- Holds a zeroing gauge across a robot's wrist joint, so that the gauge on one link finds a centre mark on the next. Two joints use it, which makes 600 a year.
- Datum: the gauge's axis, and the plane of a milled flat on the fixed link.
- The flat lies 44 to 79 mm behind the gauge's axis. At one joint it is 22 mm wide. At the other the link is round there, with a radius of 105 mm, and its crown stays 0.5 mm under the plane, so that it has no flat yet.
- Between flat and gauge, fixed parts come up to 0.5 mm under the plane, and a turning cover to 1.5 mm under it.
- The marked surface is 3.5 mm under the plane.
- The gauge screws in by an M12 × 1 thread, 9 mm long, under a 14 mm hexagon. Its feeler reaches 12.5 mm from the hexagon's face, and must stand 1 mm clear of the mark at rest.
- Load: a light feeler spring and hand tightening. Oil mist.

Because the underside may not dip below the flat, a plain straight bar is the right shape. Its thickness follows from the gauge: 12.5 mm of reach plus 1 mm of gap, less the 3.5 mm to the mark, gives 10 mm. That also holds the whole 9 mm thread.

The bar is 88 × 20 mm, cut from 10 mm steel plate with 3 mm corners, then drilled, tapped and zinc plated against the mist. At 20 mm wide it leaves 4 mm beside the M12 thread and covers the hexagon.

Two M5 screws, 16 mm apart and centred 60 mm behind the gauge, hold it on the flat. Two rather than one, so that the bar cannot turn freely. That alone does not keep the zero: the screws have 0.5 mm of play in their 5.5 mm holes, which lets the gauge sit up to 0.25 + 52 × 0.5 / 16 = 1.9 mm to either side. On a mark 102 to 116 mm from the joint's axis that is about 1°. So the bar has two dowel pins, 3 × 16 mm, 60 mm behind the gauge and 6 mm to either side of the bar's middle line. It comes with 2.8 mm holes for them. Once the gauge is set to the joint's zero and the screws are tight, these are drilled on into the link and reamed with it to 3 mm, 8 mm deep there and no deeper: behind the link's wall, which is at least 17 mm thick, lies a gearbox with its oil.

On the round link's bare crown the bar has no seat. Screwed down, it would drop 0.5 mm onto the crown, leave the feeler only 0.5 mm of gap, and could rock. So that link's designer is asked for a cast pad under the bar, 44 to 79 mm behind the gauge's axis and 30 mm wide, milled to the plane, 0.5 mm above the crown.

The model, in FreeCAD:

```python
"""Gauge holder. Reaches across a wrist joint; its origin is on the gauge's axis in the flat's plane, x points from the flat to the gauge, and z away from the link."""

import FreeCAD as App
import Part
from FreeCAD import Vector


def row(pitch, count, x=0, y=0):
    return [(x + (k - (count - 1) / 2) * pitch, y) for k in range(count)]


CLEAR = 5.5
GAUGE_D = 12
GRIP = 10
HOLDER_BOLTS = row(16, 2, -60)
HOLDER_PINS = [(-60, 6), (-60, -6)]  # dowel pins 3 x 16, which keep the zero
CENTRE = [(0, 0)]


def drilled(spots, d, depth):
    return [Part.makeCylinder(d / 2, depth, Vector(x, y, 0)) for x, y in spots]


holder = Part.makeBox(88, 20, GRIP, Vector(-33 - 88 / 2, -20 / 2, 0))
upright = [e for e in holder.Edges if abs(e.CenterOfMass.z - GRIP / 2) < 1e-6]
holder = holder.makeFillet(3, upright)

holes = drilled(HOLDER_BOLTS, CLEAR, GRIP)
holes += drilled(HOLDER_PINS, 2.8, GRIP)  # reamed to 3 mm with the link, once the gauge is set
holes += drilled(CENTRE, GAUGE_D, GRIP)  # tapped M12 x 1

result = holder.cut(Part.makeCompound(holes)).removeSplitter()
Part.show(result)
```
